A servo motor's front bearing sits in a pocket in the end casting, and this part has to keep it there. z = 0 is the pocket's rim, positive toward the rotor.

- Bearing: 62 outside, its rear face at z = 0.1. Only the outer ring's flat face may be touched, from 52.4 to 61 across. Inside that are a seal and the turning inner ring.
- A shaft collar, 39 across, turns in the middle.
- The casting has three M4 threads at radius 42, at 30°, 150° and 270°, and two blind holes, 2.7 across and 2 deep, at radius 34.5, at 30° and 150°. These can locate the part while the screws go in.
- The coils' bobbins begin at z = 7.6, and the screws' heads, 3.1 high, must clear them.

Pushing the shaft inward loads this part with up to 98 N. It stays inside the closed motor for life. Yearly need: 20,000.

A flat clamp loaded with 98 N is a job for stamped sheet. I use 2 mm DC01, tumbled and zinc plated. With screw heads on top it ends at z = 5.2, which leaves 2.4 mm to the bobbins.

The 54 mm bore rests on the outer ring from 54 to 61 across, a band 3.5 mm wide. It stays clear of the seal and leaves 7.5 mm all round the collar. Because the ring stands 0.1 mm proud of the pocket, the screws pull the plate down on the bearing before it can meet the casting.

The plate is 76 across. Three rounded ears reach out to the screws at radius 42, with 4.5 mm holes.

Two pips, 2.5 across and 1.2 high, drop into the casting's blind holes, so the plate is centred and turned to its screws without a jig. They are half-sheared in the same die, so they need no extra part.

The model, in build123d:

```python
"""Bearing retainer. z = 0 here is the underside that lies on the bearing, 0.1 above the pocket's rim; the rotor is toward +Z."""

import math
from build123d import *

M4_CLEAR = 4.5
RETAINER_THICK, RETAINER_BORE, RETAINER_D, RETAINER_SCREW_R, RETAINER_EAR_R = 2, 54, 76, 42, 6
PIP_D = 2.5
PIP_HIGH = 1.2
PIP_R = 34.5


def polar(r, degrees):
    return r * math.cos(math.radians(degrees)), r * math.sin(math.radians(degrees))


RETAINER_SCREWS = [polar(RETAINER_SCREW_R, 30 + 120 * k) for k in range(3)]
RETAINER_PIPS = [polar(PIP_R, 30 + 120 * k) for k in range(2)]

with BuildPart() as retainer:
    with BuildSketch() as plate:
        Circle(RETAINER_D / 2)
        with PolarLocations(RETAINER_SCREW_R - RETAINER_EAR_R, 3, 30):
            SlotCenterToCenter(2 * RETAINER_EAR_R, 2 * RETAINER_EAR_R)
        fillet([v for v in plate.vertices() if abs(math.hypot(v.X, v.Y) - RETAINER_D / 2) < 0.01 and abs(v.Y) > 0.01], 3)
        Circle(RETAINER_BORE / 2, mode=Mode.SUBTRACT)
        with Locations(*RETAINER_SCREWS):
            Circle(M4_CLEAR / 2, mode=Mode.SUBTRACT)
    extrude(amount=RETAINER_THICK)
    with Locations(*RETAINER_PIPS):
        Cylinder(PIP_D / 2, PIP_HIGH, align=(Align.CENTER, Align.CENTER, Align.MAX))
    with Locations(*[(x, y, RETAINER_THICK) for x, y in RETAINER_PIPS]):
        Hole(PIP_D / 2, PIP_HIGH)

result = retainer.part
```
